To keep a light centrifuge from tipping backward, at least 0.25 kg has to lie low in its base, with the centre of mass in front of the spin axis. From that axis, y rearward, the weight is fixed from below by M3 screws at (0, 30) and (±28, −45), and takes an M4 earth screw from above at (35, 26). It must clear screw towers 10.4 mm wide at (±56, −51) and (±46, 35), and board posts 6.5 mm wide at (−53.6, 17), (−53.6, −38), (51, −28) and (−16.5, −40); up to 6 mm of height is free. The air is damp in cold rooms, and 10,000 are needed each year.

Steel is the cheap way to get this mass into a thin space, and it takes threads and the earth connection directly. A flat blank needs one press stroke.

The outline is an octagon 90 mm wide, from y −68 to 44, with its corners cut back, at the rear to pass the towers. At 4 mm thick it weighs 93 cm² × 0.4 cm × 7.85 = 0.29 kg, and its centre lies about 12 mm in front of the axis. Three board posts stand outside it; the fourth passes through an 8 mm hole, which leaves 0.75 mm all round.

The M3 and M4 holes are tapped in the plate itself, with at least five turns of thread, so no nuts are needed. The M3 core holes are finer than the plate is thick and would break a punch, so the screw holes are drilled. Corners are rounded to 6 mm. Zinc plating keeps off rust and gives the earth screw a clean contact.

CAD program (FreeCAD, mm):

```python
"""Ballast."""

import FreeCAD as App
import Part
from FreeCAD import Vector

BALLAST_T = 4
BALLAST_OUTLINE = [(-30, -68, 6), (30, -68, 6), (45, -50, 6), (45, 22, 6), (28, 44, 6), (-28, 44, 6), (-45, 22, 6), (-45, -50, 6)]  # x, y, radius
BALLAST_SCREWS, EARTH_AT = [(0, 30), (-28, -45), (28, -45)], (35, 26)
BOARD_HOLES = [(-53.6, 17), (-53.6, -38), (-16.5, -40), (51, -28)]
BOSS_AT, BOSS_HOLE = BOARD_HOLES[2], 8  # this boss passes through the ballast

points = [Vector(x, y, 0) for x, y, radius in BALLAST_OUTLINE]
plan = Part.Face(Part.makePolygon(points + points[:1]))
plate = plan.extrude(Vector(0, 0, BALLAST_T))
corners = [e for e in plate.Edges if e.BoundBox.ZLength > BALLAST_T / 2]
plate = plate.makeFillet(BALLAST_OUTLINE[0][2], corners)

holes = [Part.makeCylinder(1.5, BALLAST_T, Vector(x, y, 0)) for x, y in BALLAST_SCREWS]  # M3
holes.append(Part.makeCylinder(2, BALLAST_T, Vector(*EARTH_AT, 0)))  # M4
holes.append(Part.makeCylinder(BOSS_HOLE / 2, BALLAST_T, Vector(*BOSS_AT, 0)))

result = plate.cut(holes)
Part.show(result)
```
